The lower arm of a palletizing robot swings on a foot pin and carries the forearm on an elbow pin, 1,300 mm away. Widths are measured from the arm's middle plane.

Foot: a fixed 50 mm pin. The arm turns on two taper roller bearings, 80 mm outside and 20 wide, with a seal outside each; the housing ends at ±120. Between them swings another link, ±70 wide, with an eye of 112 mm. It leaves to the rear and needs room up to 200 above the pin there.

Elbow: the forearm, ±72 wide, turns on a pin held by caps with 65 mm spigots and 82 mm flanges, seated at ±108 and each kept from turning by a 4 mm dowel. Folding, it needs room 260 below the pin in front and 195 behind.

Load along the arm: 14 kN at rest, 28 in motion, with side forces as the robot turns. Tooling up to €15,000; 200 a year.

Both ends must be forks, and the middle must resist side forces and twist, so I make a hollow box with a fork at each end. Ductile iron, sand-cast round a core, gives this in one piece, and the pattern should fit the tooling limit.

The box is 190 x 160 mm with 8 mm walls. At the core hole about 4,500 mm² is left, and in the elbow's two cheeks, which are hollow toward the fork, about 3,400 together. So 28 kN gives a mean of only 6 and 8 N/mm². Stiffness decides the section.

Each fork gap is 152 mm, which leaves 4 mm beside the forearm and 6 beside the other link. The elbow's crotch slopes, about 265 mm below the pin in front and 200 behind, to suit the folding forearm. The foot's opening slopes likewise, to 210 at the rear. A floor closes the box under the upper fork, with a 50 mm hole for the core.

Foot and elbow are bored from both sides. Each foot cheek holds its bearing and a seal on either side, with its own grease way.

CAD program (FreeCAD, mm):

```python
"""Main link, the lower arm. The part's origin lies on the foot's pin, in the arm's middle plane; its X runs up to the elbow and its Y to the rear."""

import FreeCAD as App
import Part
from FreeCAD import Vector
import math

X, Y, Z = Vector(1, 0, 0), Vector(0, 1, 0), Vector(0, 0, 1)
BOTH = (-1, 1)
DRAFT = 1.2  # degrees, on all castings
LEAD_IN = 1  # chamfer at the mouth of each seat
H7 = 0.01  # a reamed hole over its dowel or bush
TIGHT = 0.04  # interference of bearing cups and bushes

NIPPLE_D = 6  # grease nipple DIN 71412 A
GREASE_WAY, GREASE_TAP = 5, 8  # the drilling behind a nipple, and the depth of its thread
MAIN_L = 1300
LINK_WALL, BOSS_D, CORE_HOLE_D, CROTCH_HOLE_D, CLAMP_HOLE_D = 8, 108, 64, 50, 6.6
# x, low wall, high wall, half width, bevel
MAIN_ROWS = [(0, -88, 88, 122, 10), (285, -92, 90, 122, 14), (365, -80, 80, 95, 18), (820, -80, 80, 95, 18), (880, -92, 83, 110, 12), (MAIN_L, -85, 85, 110, 8)]
MAIN_LEDGE = [(845, -85, 81, 101, 16), (850, -86, 82, 109, 14)]  # outside only: the step at which the arm widens toward the elbow's fork
FORK_IN, CAST_GAP = 76, 4  # half gap; what swings in a fork stays so far from its cast faces
MAIN_CROTCH, MAIN_FOOT_CROTCH = (MAIN_L - 266, MAIN_L - 200), (66, 210)  # where each fork's opening ends along the arm, at the front wall and at the rear wall
MAIN_CORE_HOLES = (600,)
MAIN_CLAMP_HOLES = [(70, 0), (MAIN_L - 70, 0)]  # hold the casting for boring
FOOT_WAY_Z = FORK_IN + 10.5

# A pin in two taper roller bearings, back to back. Its caps are dowelled to the fork and clamp it.
BEARING, WIDTH, SHOULDER, SPIGOT, CHEEK, CAP = 80, 20, 68, 65, 32, 82  # 32010
DOWEL_D, DOWEL_L = 4, 12
SEAL_ROOM = 10
SEAT_STOCK = 2
DOWEL_OUT = 2.5
FOOT_HALF = MAIN_ROWS[0][3] - SEAT_STOCK
CAP_SEAT = FORK_IN + CHEEK


def polygon(points):
    return Part.makePolygon(points + points[:1])


def seat(x, z, s, d, depth):
    """A bore inward from the height z on the side s, with its lead-in."""
    mouth = Vector(x, 0, s * z)
    return [
        Part.makeCylinder(d / 2, depth, mouth, Z * -s),
        Part.makeCone(d / 2 + LEAD_IN, d / 2, LEAD_IN, mouth, Z * -s),
    ]


def link_edge(x, y, half, bevel, way):
    edge = y - way * (half - bevel) * math.tan(math.radians(DRAFT))
    return [
        Vector(x, edge - way * bevel, -half),
        Vector(x, edge, bevel - half),
        Vector(x, y, 0),
        Vector(x, edge, half - bevel),
        Vector(x, edge - way * bevel, half),
    ]


def link_section(x, low, high, half, bevel):
    return polygon(link_edge(x, high, half, bevel, 1) + link_edge(x, low, half, bevel, -1)[::-1])


def link_end(row, way):
    x, _, r, half, bevel = row
    face = Part.Face(polygon([Vector(x, 0, -half)] + link_edge(x, r, half, bevel, 1) + [Vector(x, 0, half)]))
    return face.revolve(Vector(x, 0, 0), Z * way, 180)


def link_body(rows):
    body = Part.makeLoft([link_section(*row) for row in rows], True, True)
    return body.multiFuse([link_end(rows[0], 1), link_end(rows[-1], -1)]).removeSplitter()


def fork_opening(half, low, high, out):
    """The gap of a fork, with draft both ways from the parting at z = 0."""
    lean = (high - low) / 180
    start = (low + high) / 2 - 125 * lean
    inset = math.copysign(half * math.tan(math.radians(DRAFT)) * math.hypot(1, lean), out)
    end = out - 125 * lean
    profile = polygon([
        Vector(start + inset, -125, -half),
        Vector(start, -125, 0),
        Vector(start + inset, -125, half),
        Vector(end, -125, half),
        Vector(end, -125, -half),
    ])
    return Part.Face(profile).extrude(Vector(250 * lean, 250, 0))


def link_core(rows, pins, holes, forks):
    """The room inside a link: bosses stay round the pins. forks: (half gap, from x at the low wall, at the high wall, way out)."""
    inside = [(x, low + LINK_WALL, high - LINK_WALL, half - LINK_WALL, max(bevel - 4, 5)) for x, low, high, half, bevel in rows]
    core = Part.makeLoft([link_section(*row) for row in inside], True, True)
    for x in pins:
        core = core.cut(Part.makeCylinder(BOSS_D / 2 + 6, 400, Vector(x, 0, -200)))
    for x in holes:
        core = core.fuse(Part.makeCylinder(CORE_HOLE_D / 2, 110, Vector(x, 30, 0), Y))
    for half, low, high, out in forks:
        lean = (high - low) / 180
        if out > 0:  # a floor under the upper fork, with a hole for the core
            floor = Part.Face(polygon([
                Vector(low - 35 * lean - LINK_WALL, -125, -120),
                Vector(low - 35 * lean, -125, -120),
                Vector(high + 35 * lean, 125, -120),
                Vector(high + 35 * lean - LINK_WALL, 125, -120),
            ])).extrude(Z * 240)
            core = core.cut(floor)
            core = core.fuse(Part.makeCylinder(CROTCH_HOLE_D / 2, 60, Vector((low + high) / 2 - 30, 0, 0), X))
        core = core.fuse(fork_opening(half, low, high, out))
    return core.removeSplitter()


def bearing_seats():
    """For the foot's pair of taper roller bearings and their seals, about Z."""
    tools = [Part.makeCylinder(SHOULDER / 2, 400, Vector(0, 0, -200))]
    for s in BOTH:
        tools.append(Part.makeCylinder(BEARING / 2 + 4, SEAT_STOCK + 1, Vector(0, 0, s * FOOT_HALF), Z * s))
        tools += seat(0, FOOT_HALF, s, BEARING - TIGHT, SEAL_ROOM + WIDTH)
    return tools


def foot_seal_seats():
    """The foot's two bearings lie in separate cheeks: each has a second seal toward the fork."""
    z = FOOT_HALF - SEAL_ROOM - WIDTH
    return [Part.makeCone(SHOULDER / 2 + LEAD_IN, SHOULDER / 2, LEAD_IN, Vector(0, 0, s * z), Z * -s) for s in BOTH]


def grease_ways():
    """Behind each nipple: its thread, and a drilling into the bore."""
    r = MAIN_ROWS[0][2]
    out = Vector(math.cos(math.radians(100)), math.sin(math.radians(100)), 0)
    tools = []
    for s in BOTH:
        at = out * (r - 1.5) + Z * (s * FOOT_WAY_Z)
        tools.append(Part.makeCylinder(NIPPLE_D / 2, GREASE_TAP, at, out * -1))
        tools.append(Part.makeCylinder(GREASE_WAY / 2, r - SHOULDER / 2, at, out * -1))
    return tools


def cheek_seats():
    """Faced seats and bores for the caps in the elbow fork's two cheeks."""
    tools = []
    for s in BOTH:
        tools.append(Part.makeCylinder(CAP / 2 + 2, SEAT_STOCK + 1, Vector(MAIN_L, 0, s * CAP_SEAT), Z * s))
        tools += seat(MAIN_L, CAP_SEAT, s, SPIGOT, CHEEK + 1)
    return tools


def dowel_holes(beyond):
    x = MAIN_L + (CAP + SPIGOT) / 4
    top = CAP_SEAT + DOWEL_OUT + beyond
    return [Part.makeCylinder((DOWEL_D + H7) / 2, DOWEL_L + 2 * beyond, Vector(x, 0, s * top), Z * -s) for s in BOTH]


def through_holes(points, d):
    return [Part.makeCylinder(d / 2, 400, Vector(x, y, -200)) for x, y in points]


forks = [(FORK_IN, *MAIN_FOOT_CROTCH, -250), (FORK_IN, *MAIN_CROTCH, MAIN_L + 150)]
body = link_body(sorted(MAIN_ROWS + MAIN_LEDGE))
core = link_core(MAIN_ROWS, (0, MAIN_L), MAIN_CORE_HOLES, forks)

link = body.cut(core)
for tools in (
    bearing_seats(),
    foot_seal_seats(),
    grease_ways(),
    cheek_seats(),
    dowel_holes(1),
    through_holes(MAIN_CLAMP_HOLES, CLAMP_HOLE_D),
):
    for tool in tools:
        link = link.cut(tool)

result = link.removeSplitter()
Part.show(result)
```
